- Carries finger pressure from a film-covered panel to twelve switches, and light from the circuit board to five lamp openings.
- Datum: panel underside, z up. Board face z −6; switch buttons end at z −1.7, close after 0.25 mm and need 2.6 N.
- Panel 2 mm thick, with round-ended key openings of 15 × 11. The film's hollow keys end inside at z 2.6.
- Positions (x, y). Keys: x −93, −69, −45, −21, 3 at y −55; x 38 at y −27, −41, −55; x 64, 89 at y −30, −53.
- Lamps: (64, −20.5), (89, −20.5), (58.5, −43.5), (69.5, −43.5), (89, −43.5). Panel openings 3.0, film openings 2.2, film top z 2.3.
- Board posts, 4.2 across, at (21, −56) and (−57, −45), and beyond the keys at x ±107, y −20 and −56. A display and another post take up the area above y −41, left of x 27.
- No key may be pressed at rest. 300 a year.

Twelve loose plungers would be tedious to place, so one silicone moulding joins them by a 1 mm web. The web bends easily over the 0.45 mm that a key moves. It is L-shaped, to leave the display free.

Each plunger is 11 × 7 mm, 2 mm clear of its opening all round, and rises 2.6 mm to meet the inside of the film's key. Its top edge is rounded by 0.8 mm. Underneath, a 3 mm pip ends at z −1.5. That leaves 0.2 mm above the switch, so assembly errors don't hold a key down.

Nine feet, 4 mm across, reach z −6.6. The board squeezes them by 0.6 mm, and they press the web against the panel without glue.

Pale silicone passes light, so five 2.4 mm posts serve as light pipes. They fill the film's 2.2 mm openings tightly and keep liquid out. Holes of 4.6 mm pass the board posts.

The model, in build123d:

```python
"""Keypad."""

from build123d import *

PLATE = 2
KEY = (15, 11)
LAMP_D = 2.4
FILM = 0.3
EMBOSS = 0.6
KEYS = [(-93 + 24 * i, -55) for i in range(5)] + [(38, -27 - 14 * i) for i in range(3)] + [(x, y) for y in (-30, -53) for x in (64, 89)]
LAMPS = [(64, -20.5), (89, -20.5), (58.5, -43.5), (69.5, -43.5), (89, -43.5)]
PANEL_POSTS = [(x, y) for x in (-107, 21, 107) for y in (-20, -56)] + [(-57, -45)]
STANDOFF = 8
TACT_H = 4.3
UP, DOWN = (Align.CENTER, Align.CENTER, Align.MIN), (Align.CENTER, Align.CENTER, Align.MAX)
CUT = Mode.SUBTRACT


def outline(points):
    """A polygon; a third number rounds that corner."""
    with BuildSketch() as sketch:
        Polygon(*[p[:2] for p in points], align=None)
        for x, y, r in (p for p in points if len(p) == 3):
            fillet(sketch.vertices().sort_by_distance((x, y, 0))[0], r)
    return sketch.sketch


def circles(*groups):
    """Circles from pairs of a diameter and its places."""
    with BuildSketch() as sketch:
        for d, points in groups:
            with Locations(*points):
                Circle(d / 2)
    return sketch.sketch


def keys(play):
    with BuildSketch() as sketch:
        with Locations(*KEYS):
            SlotOverall(KEY[0] + play, KEY[1] + play)
    return sketch.sketch


with BuildPart() as part:
    with BuildSketch():
        add(outline([(-103, -64, 3), (102, -64, 3), (102, -16, 3), (27, -16, 3), (27, -41, 3), (-103, -41, 3)]))
        add(circles((4.6, PANEL_POSTS)), mode=CUT)
    extrude(amount=-1)
    extrude(keys(-4).faces(), amount=PLATE + EMBOSS)
    fillet(part.edges().group_by(Axis.Z)[-1], 0.8)
    with Locations(*KEYS):
        Cylinder(1.5, STANDOFF - PLATE - TACT_H - 0.2, align=DOWN)  # pips over the switches
    with Locations(*LAMPS):
        Cylinder(LAMP_D / 2, PLATE + FILM, align=UP)
    with Locations(*[(x, -61) for x in (-81, -33, -9, 51, 76.5)], (51, -22), (76.5, -22), (-81, -45), (-9, -45)):
        Cylinder(2, STANDOFF - PLATE + 0.6, align=DOWN)  # feet, squeezed by the board, press the web to the fascia

result = part.part
```
